This is the upper floor of a robot's base: it ties the chassis to the body and takes the suspension's stops. Positions in mm from the centre, front is −y.

- Below, six standoffs with M6 threads: (±88, −68), (±134, 58), (±158, 112).
- Above, four posts with M8 threads: (±95, −45), (±95, 125).
- Below, four suspension stops with M6 studs 6 mm long: (±121, 0), (±112, −103). Any one may push up with 800 N.
- A lidar of 80 mm diameter, 86 mm over the foam strip round its base, at (0, −165) must come out downward and to the front. Its carrier screws on from below with M4 at (±52, −177) and (±52, −153).
- Also M4: a motor driver below at (±68, −100) and (±68, −24); a cover above at (±178, −5) and (±36, 196).
- A cable post's 25.5 mm spigot at (−155, 75).
- Skirt hooks pass at radius 213.
- 1,500 a year; damp indoor air.

Everything here is a hole pattern in one plane, so a flat plate does it: 6 mm S235, laser-cut, tapped in a jig and powder coated. A casting or pressing would need a tool that 1,500 a year doesn't call for.

The stops set the thickness. Their studs are 6 mm long, and 6 mm of plate gives them full thread without nuts. For bending, the front stops are worst, 42 mm outside the nearest standoff: 800 N × 42 mm is 34 N m, and on a strip 100 mm wide, less the standoff's hole, that is about 60 MPa.

The disc has a radius of 210 mm, inside the hooks. At the front a slot 88 mm wide runs out through the rim, which leaves the lidar 4 mm each side on its way out, and its foam strip 1 mm. Its carrier bridges the slot afterwards.

Units and cover screw into tapped M4 holes, so nobody has to hold a nut. Posts and standoffs get clearance holes of 9 and 6.6 mm, and the spigot a 26 mm hole.

CAD program (CadQuery, mm):

```python
"""Deck."""

import math
import cadquery as cq

DECK_T = 6
DECK_R = 210
ROCKER_X, ROCKER_Y = 121, -68  # x of the rear suspension stops, y of the front standoffs
BEAM_POST_X = 88
WHEEL_STOP = (ROCKER_X, 0)
CASTER_STOP = (112, -103)
STANDOFFS = [(s * x, y) for x, y in ((BEAM_POST_X, ROCKER_Y), (134, 58), (158, 112)) for s in (-1, 1)]
DRIVER_Y = -62
DRIVER_SCREWS = [(x, y) for x in (-68, 68) for y in (-38, 38)]
LIDAR_Y = -165
LIDAR_D = 80
LIDAR_PLATE_SCREWS = [(x, y) for x in (-52, 52) for y in (-12, 12)]
LIDAR_SLOT = 88
COVER_SCREWS = [(s * x, y) for s in (-1, 1) for x, y in ((178, -5), (36, 196))]
WAIST_POSTS = [(x, y) for x in (-95, 95) for y in (-45, 125)]
TRUNK = (-155, 75)
TRUNK_HOLE = 26
CLEAR_M6 = 6.6
CLEAR_M8 = 9
SIDES = (-1, 1)


def sin(degrees):
    return math.sin(math.radians(degrees))


def cos(degrees):
    return math.cos(math.radians(degrees))


def about(centre, pattern, turn=0):
    """A pattern of points, turned and moved to a centre."""
    return [(centre[0] + x * cos(turn) - y * sin(turn), centre[1] + x * sin(turn) + y * cos(turn)) for x, y in pattern]


ROCKER_STOPS = [(s * x, y) for s in SIDES for x, y in (CASTER_STOP, WHEEL_STOP)]

deck = (
    cq.Workplane("XY")
    .circle(DECK_R)
    .extrude(DECK_T)
    .pushPoints([(0, LIDAR_Y - LIDAR_D / 2)])  # the lidar's way out
    .slot2D(LIDAR_D + LIDAR_SLOT, LIDAR_SLOT, 90)
    .cutBlind(DECK_T)
    .edges("|Z")
    .edges("<Y")
    .fillet(3)
)

deck = (
    deck.faces(">Z")
    .workplane(origin=(0, 0, 0))
    .pushPoints(WAIST_POSTS)
    .hole(CLEAR_M8)
    .pushPoints(STANDOFFS)
    .hole(CLEAR_M6)
    .pushPoints([TRUNK])
    .hole(TRUNK_HOLE)
    .pushPoints(ROCKER_STOPS)
    .hole(6)
    .pushPoints(COVER_SCREWS + about((0, DRIVER_Y), DRIVER_SCREWS) + about((0, LIDAR_Y), LIDAR_PLATE_SCREWS))
    .hole(4)
)

result = deck
```
